A drone's flight controller, a 60 g box of 84 x 44 mm stuck down by an adhesive pad, has to be kept from the shaking of rotors that turn at 29 Hz in the slowest hover. It rides on a carrier over four soft silicone bellows, each 12 mm across with 0.3 N/mm of stiffness and an M3 thread in its top. Between the neighbouring modules the room is 122 mm wide. The carrier's own mass and the bellows' positions are open, provided that bouncing, rolling and pitching all stay below half the rotor frequency. Forty a year.

Half of 29 Hz is 14.5 Hz, and the controller alone is too light for that. On a 2 mm tray the pair would weigh 94 g and bounce at 18 Hz. So the tray is the ballast: 112 x 56 x 6 mm of aluminium weighs 100 g with its holes, and 0.16 kg on 1.2 N/mm bounces at 13.8 Hz.

Rolling and pitching depend on how far apart the bellows stand. I put them at ±28 and ±16 mm, close to the radii of gyration of tray and box, which brings those two motions to 13 to 14 Hz as well. Wider spacing would raise them.

At that spacing the screws lie under the controller, so their holes are countersunk and the heads sit 0.1 mm below the face. The 6 mm plate has depth for that. It is laser-cut with 6 mm corners, countersunk in a jig, tumbled and anodised.

The model, in FreeCAD:

```python
"""Tray. Thick, so that its mass tunes the dampers low and their screws lie sunk under the flight controller."""

import FreeCAD as App
import Part
from FreeCAD import Vector

CLEAR = {2.5: 2.9, 3: 3.4, 4: 4.5, 5: 5.5, 6: 6.6, 8: 8.4}
THICK = 6
LEAD_IN = 0.5
SUNK_HEAD, SUNK = 2.24 * 3, 0.1  # the head of a countersunk M3 screw, ISO 10642, and how far it lies under the face
TRAY = (112, 56)
TRAY_Y = -385
DAMPER_AT = (28, 16)
SQUARE = [(1, 1), (1, -1), (-1, 1), (-1, -1)]
DAMPERS = [(a * DAMPER_AT[0], TRAY_Y + b * DAMPER_AT[1]) for a, b in SQUARE]


def bore(at, d, depth):
    """A plain hole down from a place."""
    return Part.makeCylinder(d / 2, depth, at - Vector(0, 0, depth))


def lead_in(at, d, size=LEAD_IN):
    """A chamfer on the mouth of a bore at a place."""
    return Part.makeCone(d / 2, d / 2 + size, size, at - Vector(0, 0, size))


def countersunk(at, depth):
    """A hole for a countersunk M3 screw down from a place."""
    hole = bore(at, CLEAR[3], depth)
    return hole.fuse(lead_in(at, CLEAR[3], (SUNK_HEAD - CLEAR[3]) / 2 + SUNK))


tray = Part.makeBox(*TRAY, THICK, Vector(-TRAY[0] / 2, -TRAY[1] / 2, 0))
tray = tray.makeFillet(6, [e for e in tray.Edges if e.BoundBox.ZLength > THICK / 2])
for x, y in DAMPERS:
    tray = tray.cut(countersunk(Vector(x, y - TRAY_Y, THICK), THICK))

result = tray.removeSplitter()
Part.show(result)
```
